Needed: a closure for the open underside of a quadcopter's arm, which is also where that corner of the craft stands. Datum: the arm's fold axis; x toward the motor, z up from the floor, in mm.

- The arm's rim is at z 6.5, stepping up to z 9 at x 10.8 on a 48° slant. Its channel is 5.4 wide, narrowing from x 13.5 to 2.8 at x 8, and runs on at that width to the pivot's bore.
- Motor pod: centre x 70.6, inside radius 8.2, ceiling z 11.1. Three screw heads, 4 across and 1.3 high, hang from it on an 11 circle at 0°, 120° and 240°. Wires enter from the fold side. In the far side of the pod's wall, a slot 2.6 wide and 2.6 high, open at the rim, takes a propeller guard's clip.
- Arm bosses end at z 8.9, x 23.5 and 56.6, for 1.4 screws.
- A lamp strip, 7 x 2.6, lies inside at x 37.2.
- A hard landing puts 15 N on the foot.
- 100,000 a year.

The landing load must not end up in a thin lid. I therefore put a collar on the cover that plugs into the motor pod and stands against its ceiling. The 15 N then goes up through the collar into the arm, and the two small screws only hold the cover on.

The collar is 1.1 mm thick, with gaps for the three screw heads and the wires. Under it the foot reaches down to the floor. It is hollow, with walls of about the same thickness, so it doesn't sink in the mould.

The rest is a 1.1 mm strip that lies inside the arm's channel with 0.15 mm of play, flush with the rim, and follows the step up at the root. Its flat top carries the lamp. Round pads at the screws let the heads sit sunk. At the far side of the pod, a tongue 2.4 mm wide closes the lowest 1.1 mm of the guard's slot, which leaves 1.5 mm of height for the clip.

ABS is stiff enough and cheap, and injection moulding gives foot, strip and collar in one piece.

The model, in CadQuery:

```python
"""Rear right arm cover."""

import math
import cadquery as cq

THIN = 1.1  # walls of the arm and of this cover
DRAFT = 1.0
RIB_DRAFT = 0.6
SCREW_CLEAR, SCREW_BORE = 1.6, 2.9
SEAT = 1.1
LENGTH, LOW, POD, ROOT_LOW, STEP, SKEW = 70.6, 6.5, 14.6, 9, 10.8, 48  # the rear arm
ARM_HALF = 3.8
POD_R = 9.3
WIRE_WAY, ROOT_TAPER = 1.4, (8, 13.5)  # half the wires' slot through the root, and where the root's thick walls run out
LEG_HALF = 3.3
FOOT_PLAN = [(1.5, -5.1, 1.5), (6, -5.1, 1.5), (8.7, 0, 7.5), (6, 5.1, 1.5), (1.5, 5.1, 1.5)]
COVER_SCREW_X, COVER_SCREW_BACK = 23.5, 14  # from the pivot and from the motor
GUARD_SLOT = 2.6
MOTOR_SUNK = 2.4
MOTOR_SCREW_HEAD = 4


def slope(degrees):
    return math.tan(math.radians(degrees))


def outline(corners, inset, z):
    """A closed wire through corners (x, y, radius), listed anticlockwise, moved inward by inset."""
    points, turns = [cq.Vector(x, y, z) for x, y, _ in corners], []
    for k, (point, corner) in enumerate(zip(points, corners)):
        a = (point - points[k - 1]).normalized()
        b = (points[(k + 1) % len(points)] - point).normalized()
        half = math.atan2(a.cross(b).z, a.dot(b)) / 2
        inward = cq.Vector(-(a + b).y, (a + b).x, 0).normalized()
        point = point + inward * (inset / math.cos(half))
        r = max(corner[2] - inset, 0.2)
        reach = r * math.tan(half)
        turns.append((point - a * reach, point + inward * (r * (1 / math.cos(half) - 1)), point + b * reach))
    edges = []
    for this, after in zip(turns, turns[1:] + turns[:1]):
        edges.append(cq.Edge.makeThreePointArc(*this))
        edges.append(cq.Edge.makeLine(this[2], after[0]))
    return cq.Wire.assembleEdges(edges)


def turned(profile, x):
    """A profile (radius, z), revolved about an upright axis."""
    return cq.Workplane("XZ", origin=(x, 0, 0)).polyline(profile).close().revolve(360, (0, 0, 0), (0, 1, 0))


def counterbore(x, head):
    deep = 10.5
    return turned([(0, head - deep), (SCREW_BORE / 2 + deep * slope(RIB_DRAFT), head - deep), (SCREW_BORE / 2, head), (SCREW_CLEAR / 2, head),
                   (SCREW_CLEAR / 2, head + SEAT + 0.5), (0, head + SEAT + 0.5)], x)


def leg(inset=0.0):
    """The rear foot, under the motor."""
    top = LOW + THIN / 2 + inset
    wires = [outline(FOOT_PLAN, inset + (top - z) * slope(4), z) for z in (top, inset)]
    return cq.Workplane(obj=cq.Solid.makeLoft(wires, True)).translate((LENGTH, 0, 0))


def collar():
    """Plugs into the motor pod and bears on the underside of its deck, so that a knock on the leg doesn't bend the cover"""
    r, foot, top, side = POD_R - THIN - 0.12, LOW + THIN - 0.1, POD - MOTOR_SUNK - THIN, LEG_HALF - THIN - 0.05
    heads, clear = top - 1.6, MOTOR_SCREW_HEAD / 2 + 0.2  # under and beside the motor's screws
    high = top - foot

    def gap(angle, half, z0, draft):
        wide = half + (top + 1 - z0) * slope(draft)
        return (
            cq.Workplane("YZ")
            .polyline([(-half, z0), (half, z0), (wide, top + 1), (-wide, top + 1)])
            .close()
            .extrude(POD_R)
            .rotate((0, 0, 0), (0, 0, 1), angle)
        )

    ring = turned([(r - THIN, foot), (r, foot), (r - high * slope(DRAFT), top), (r - THIN + high * slope(RIB_DRAFT), top)], 0)
    ring = ring.cut(gap(180, side, foot - 1, RIB_DRAFT))
    for angle in (0, 120, 240):
        ring = ring.cut(gap(angle, clear, heads, DRAFT))
    return ring.translate((LENGTH, 0, 0))


# The hollow of the beam in plan; it narrows toward the root, which the stop loads.
half_plan = [(ROOT_TAPER[0], WIRE_WAY), (ROOT_TAPER[1], ARM_HALF - THIN), (LENGTH - 1, ARM_HALF - THIN)]
channel_plan = [*[(x, -y) for x, y in half_plan], *half_plan[::-1]]
cover_screws = (COVER_SCREW_X, LENGTH - COVER_SCREW_BACK)
inner = ARM_HALF - THIN - 0.15

# Closes the arm from below, flush with its rim, and carries the leg.
tongue = LENGTH - ARM_HALF - 0.7
cover = (
    cq.Workplane("XY", origin=(0, 0, LOW - 1))
    .polyline(channel_plan).close().offset2D(-0.15, "intersection").extrude(6)
    .moveTo(LENGTH, 0).circle(POD_R - THIN - 0.1).extrude(6)
    .moveTo(LENGTH - tongue, 0).rect(tongue, 2 * WIRE_WAY - 0.3, centered=(False, True)).extrude(6)
    .moveTo(LENGTH, 0).rect(POD_R - 0.1, GUARD_SLOT - 0.2, centered=(False, True)).extrude(6)
)

# The sheet follows the step where the root gives up room to the body.
run, shift = 1.6, 0.55 * THIN
sheet = (
    cq.Workplane("XZ")
    .polyline([(-60, ROOT_LOW), (0, ROOT_LOW), (run, LOW), (150, LOW),
               (150, LOW + THIN), (run + shift, LOW + THIN), (shift, ROOT_LOW + THIN), (-60, ROOT_LOW + THIN)])
    .close()
    .extrude(130, both=True)
    .rotate((0, 0, 0), (0, 0, 1), -SKEW)
    .translate((STEP, 0, 0))
)
bosses = (
    cq.Workplane("XY", origin=(0, 0, LOW + 0.5))
    .pushPoints([(x, 0) for x in cover_screws])
    .circle(inner - 0.05)
    .extrude(0.8 + SEAT)
)

cover = cover.intersect(sheet).union(leg()).union(bosses).cut(leg(THIN))
for x in cover_screws:
    cover = cover.cut(counterbore(x, LOW + 1.3))

result = cover.union(collar())
```
